In a tape drive, a swinging arm carries the tape's leader to a reel. The bridge holds that arm and its motor from above. Coordinates are in mm from the middle of the drive's lower front edge: x right, y back, z up.

- Supports: posts with M2.5 threads, tops at z 79, at (-58, 108), (66.5, 93) and (60, 184).
- Arm pivot: a stud with a 4 mm tail at (19, 123), shoulder at z 79.
- Arm: z 70.7 to 73.1, 8.4 wide; it must stop at bearings -39.5° and 148° and leans on each stop with about 11 N, 39 mm from the pivot.
- Gear motor: 12 wide, 10 high, 30 long, axis along x at y 107, z 75.2; front face at x 6 with a 4 mm boss and two M1.6 threads at y ±4.5. Its worm spans x 9 to 24: a 7.4 mm hub up to x 14, then the 11.2 mm thread.
- Two cartridge stops pass, at x -55 to -45 and 19 to 29, up to y 100 and z 78.6.
- The cover's inner face is at z 81.8.
- 30,000 a year.

Only 2.8 mm lies between the posts' tops and the cover, and the screw heads need 1.4 of it. That points to a flat stamping: 1 mm galvanised DX51D, resting on all three posts.

The motor reaches z 80.2 and the worm 80.8, both higher than the sheet. The motor therefore hangs in a 40 x 18 mm window, and the worm turns in a notch in the front edge. The same notch clears the right-hand cartridge stop, and the sheet's left end starts at y 102, behind the other.

The worm's hub would rub on a flat strip of sheet between the window and the notch: its top is at z 78.9, only 0.1 mm below such a strip, and the M1.6 screws' play in their 1.9 mm holes can lift the motor by 0.15 mm. The strip is therefore pressed up 0.5 mm over the hub, in a bead 4 mm wide that runs along x from the flange's slot to the notch. That leaves about 0.4 mm round the hub with the motor lifted, and 1.3 mm below the cover.

The motor's flange is folded down out of the window, so it needs no separate bracket. An open slot in it takes the motor's front boss.

The pivot hole is countersunk on top, so the stud's tail can be staked flush. Two 4.2 mm holes take pressed-in studs that hang into the arm's plane; they stand 6.3 mm from the arm's centre line, half its width plus the stud's radius.

CAD program (CadQuery, mm):

```python
"""Bridge. Carries the threading gear and its motor above the take-up reel."""

from math import cos, radians, sin
import cadquery as cq

SHEET_T = 1
BRIDGE_POSTS, BRIDGE_Z = ((-58, 108), (66.5, 93), (60, 184)), 79
PIN_SINK = 0.6
MODULE = 0.8
WHEEL = 28
WORM_D = 9.6
WORM_MESH = 10
WORM_GAP = 3


def polar(radius, angle, centre=(0, 0)):
    return centre[0] + radius * cos(radians(angle)), centre[1] + radius * sin(radians(angle))


PIVOT = (19, 123)
ARM_W = 8.4
GRAB = -39.5
HOME = 148
THREAD_WORM_Y = PIVOT[1] - (MODULE * WHEEL + WORM_D) / 2
THREAD_WORM_Z = 75.2
ARM_STOPS = [polar(ARM_W / 2 + 2.1, a + side, polar(39, a, PIVOT)) for a, side in ((GRAB, -90), (HOME, 90))]
STUD_TAIL = 4

t, y, z, face = SHEET_T, THREAD_WORM_Y, THREAD_WORM_Z, PIVOT[0] - WORM_MESH - WORM_GAP
top = BRIDGE_Z + t
notch = [(PIVOT[0] - 6, 92, 1), (PIVOT[0] - 6, y + 4.8, 1), (PIVOT[0] + 14, y + 4.8, 1), (PIVOT[0] + 14, 88, 2)]  # for the worm's thread and the right-hand cartridge stop
corners = [(-64, 102, 3), (-40, 102, 3), (-33, 92, 3), *notch, (70.5, 88, 3), (66, 189.5, 3), (55, 189.5, 3), (-28, 147, 10), (-64, 113, 3)]

plate = (
    cq.Workplane("XY", origin=(0, 0, BRIDGE_Z))
    .polyline([c[:2] for c in corners])
    .close()
    .extrude(t)
)
for u, v, radius in corners:
    plate = plate.edges("|Z").edges(cq.selectors.NearestToPointSelector((u, v, BRIDGE_Z + t / 2))).fillet(radius)

plate = (
    plate.copyWorkplane(cq.Workplane("XY", origin=(0, 0, top)))
    .pushPoints(BRIDGE_POSTS)
    .hole(3)
    .pushPoints(ARM_STOPS)
    .hole(4.2)
    .pushPoints([(42, 156)])
    .hole(20)
    .pushPoints([PIVOT])
    .cskHole(STUD_TAIL, STUD_TAIL + 2 * PIN_SINK, 90)
)

window = (
    cq.Workplane("XY", origin=(face - 19 + t, y, BRIDGE_Z))
    .rect(38 + 2 * t, 18)
    .extrude(t)
    .edges("|Z")
    .fillet(0.6)
)

# Sheet folded down from the plate; the inside radius is one thickness
tab = (
    cq.Workplane("XZ", origin=(0, y + 7, 0))
    .polyline([
        (face + 3, top),
        (face, top),
        (face, z - 4.2),
        (face + t, z - 4.2),
        (face + t, BRIDGE_Z),
        (face + 3, BRIDGE_Z),
    ])
    .close()
    .extrude(14)
    .edges("|Y")
    .edges(cq.selectors.NearestToPointSelector((face, y, top)))
    .fillet(2 * t)
    .edges("|Y")
    .edges(cq.selectors.NearestToPointSelector((face + t, y, BRIDGE_Z)))
    .fillet(t)
)

slot = (
    cq.Workplane("YZ", origin=(face, y, (z - 2.1 + top) / 2))
    .rect(4.2, top - z + 2.1)
    .extrude(3.5)
    .edges("|X and <Z")
    .fillet(2)
)  # runs round the bend

screws = (
    cq.Workplane("YZ", origin=(face, y, z))
    .pushPoints([(-4.5, 0), (4.5, 0)])
    .circle(1.9 / 2)
    .extrude(t)
)

# Bead over the worm's hub, from the slot to the notch; its hollow is the same shape, one thickness lower
bead = (
    cq.Workplane("YZ", origin=(face + 3.5, y, top))
    .polyline([(-2, 0), (-1.5, 0.5), (1.5, 0.5), (2, 0)])
    .close()
    .extrude(notch[0][0] - face - 3.5)
)
hollow = bead.translate((0, 0, -t))

result = plate.cut(window).union(tab).cut(slot).union(bead).cut(hollow).cut(screws)
```
